A safety scanner hangs head down at two opposite corners of the robot. Carry it, and shield its head from knocks from below.

Datum: the scanner's vertical axis, and the floor. The scanner looks outward along the corner's diagonal. Its flat back is 45 mm behind the axis, with M5 threads 22 mm either side, at heights 238 and 290. Its cable leaves the back at height 264, 12 mm off centre, away from the robot's long side. The head is 88 mm across and ends at height 155. The beam leaves at height 200 and sweeps 270°; only the 90° behind may be blocked.

The robot's long side is an upright face 10 mm inboard of the axis, with two M4 threads 83 mm along it from the axis, at heights 249 and 301. The scanner weighs 1.2 kg. Allow 100 N upward at the front of the shield. 200 a year.

The scanner's back is at 45° to the face that carries it, so one sheet with a 45° wing joins the two. The same sheet runs down behind the head and turns forward under it as a guard: a disc of 46 mm radius, 3 mm below the head.

At the beam's height the upright part reaches 22 mm to one side and 34 mm to the other. At 45 mm behind the axis the blind quarter is 45 mm wide each way, so nothing enters the swept field.

I use 4 mm S235, laser-cut and bent. A 100 N knock at the disc's front acts 93 mm from the upright: 9.3 N m on a neck 44 mm wide, or 79 MPa. Thinner sheet would let the guard reach the scanner. Holes are 5.5 mm for the scanner, 4.5 mm in the wing, and 14 mm for the cable. Tumbling breaks the edges before powder coating.

The model, in FreeCAD:

```python
"""Scanner bracket."""

import math
import FreeCAD as App
import Part
from FreeCAD import Vector

STEEL = 4
FRAME_X = 223
WING_SCREW_Y, WING_SCREW_Z = 305, (249, 301)
SCANNER_AT = (233, -388)
SCANNER_BACK = 45
SCANNER_R = 45
SCANNER_SCREWS = [(x, z) for x in (-22, 22) for z in (238, 290)]
GUARD_Z = 148


def tan(degrees):
    return math.tan(math.radians(degrees))


def holes(d, y, points):
    """Feature: holes over a range of y, at points in x and z."""
    return [Part.makeCylinder(d / 2, y[1] - y[0], Vector(x, y[0], z), Vector(0, 1, 0)) for x, z in points]


def fold(section, centre, axis, angle):
    """Feature: a bend. The section is the end of the sheet, turned about the bend's axis."""
    return Part.Face(Part.makePolygon(section + section[:1])).revolve(centre, axis, angle)


def outline(points):
    """A polygon in x and z, as sheet on the scanner's back; a third number rounds that corner."""
    corners = [Vector(p[0], SCANNER_BACK, p[1]) for p in points]
    sheet = Part.Face(Part.makePolygon(corners + corners[:1])).extrude(Vector(0, STEEL, 0))
    for x, z, radius in (p for p in points if len(p) > 2):
        middle = Vector(x, SCANNER_BACK + STEEL / 2, z)
        sheet = sheet.makeFillet(radius, [e for e in sheet.Edges if e.CenterOfMass.distanceToPoint(middle) < 0.01])
    return sheet


def leg(x, z, radius=4):
    """A flange's flat leg, with its free corners rounded."""
    return outline([(x[0], z[0]), (x[1], z[0], radius), (x[1], z[1], radius), (x[0], z[1])])


def corner_bracket(low, half, shelf):
    """A plate across a corner of the frame, with a wing on the frame's side and a shelf under it."""
    front, back = SCANNER_BACK, SCANNER_BACK + STEEL
    foot, wing_z = low + 2 * STEEL, (WING_SCREW_Z[0] - 9, WING_SCREW_Z[1] + 9)
    corner_x = SCANNER_BACK + STEEL - (SCANNER_AT[0] - FRAME_X) * math.sqrt(2)
    knee = corner_x - STEEL * tan(22.5)
    reach = (-SCANNER_AT[1] - WING_SCREW_Y) - (corner_x + SCANNER_BACK + STEEL) / math.sqrt(2) - STEEL * tan(22.5)

    edge = [(half, foot), (half, wing_z[0] - 16), (knee - 4, wing_z[0]), (knee, wing_z[0]), (knee, wing_z[1]), (-40, wing_z[1], 6), (-40, 222), (-34, 215), (-34, 196), (-half, 182), (-half, foot)]
    plate = outline(edge)

    wing_centre = Vector(knee, back + STEEL, 0)
    wing_end = [Vector(knee, y, z) for y, z in ((front, wing_z[0]), (back, wing_z[0]), (back, wing_z[1]), (front, wing_z[1]))]
    wing_bend = fold(wing_end, wing_centre, Vector(0, 0, 1), 45)
    wing = leg((knee, knee + reach + 9), wing_z)
    wing = wing.cut(holes(4.5, (front - 1, back + 1), [(knee + reach, z) for z in WING_SCREW_Z]))
    wing.rotate(wing_centre, Vector(0, 0, 1), 45)

    shelf_end = [Vector(x, y, foot) for x, y in ((-half, front), (-half, back), (half, back), (half, front))]
    shelf_bend = fold(shelf_end, Vector(0, front - STEEL, foot), Vector(-1, 0, 0), 90)

    return plate.multiFuse([wing_bend, wing, shelf_bend, shelf]).removeSplitter()


guard_r = SCANNER_R + 1
guard_y = SCANNER_BACK - 10
guard_x = math.sqrt(guard_r**2 - guard_y**2)
arc = Part.Arc(Vector(guard_x, guard_y, GUARD_Z), Vector(0, -guard_r, GUARD_Z), Vector(-guard_x, guard_y, GUARD_Z)).toShape()
tab = Part.makePolygon([Vector(x, y, GUARD_Z) for x, y in (
    (-guard_x, guard_y), (-22, guard_y), (-22, SCANNER_BACK - STEEL),
    (22, SCANNER_BACK - STEEL), (22, guard_y), (guard_x, guard_y))])
guard = Part.Face(Part.Wire([arc] + tab.Edges)).extrude(Vector(0, 0, STEEL))

bracket = corner_bracket(GUARD_Z, 22, guard)
bracket = bracket.cut(holes(5.5, (40, 60), SCANNER_SCREWS) + holes(14, (40, 60), [(-12, 264)]))

result = bracket
Part.show(result)
```
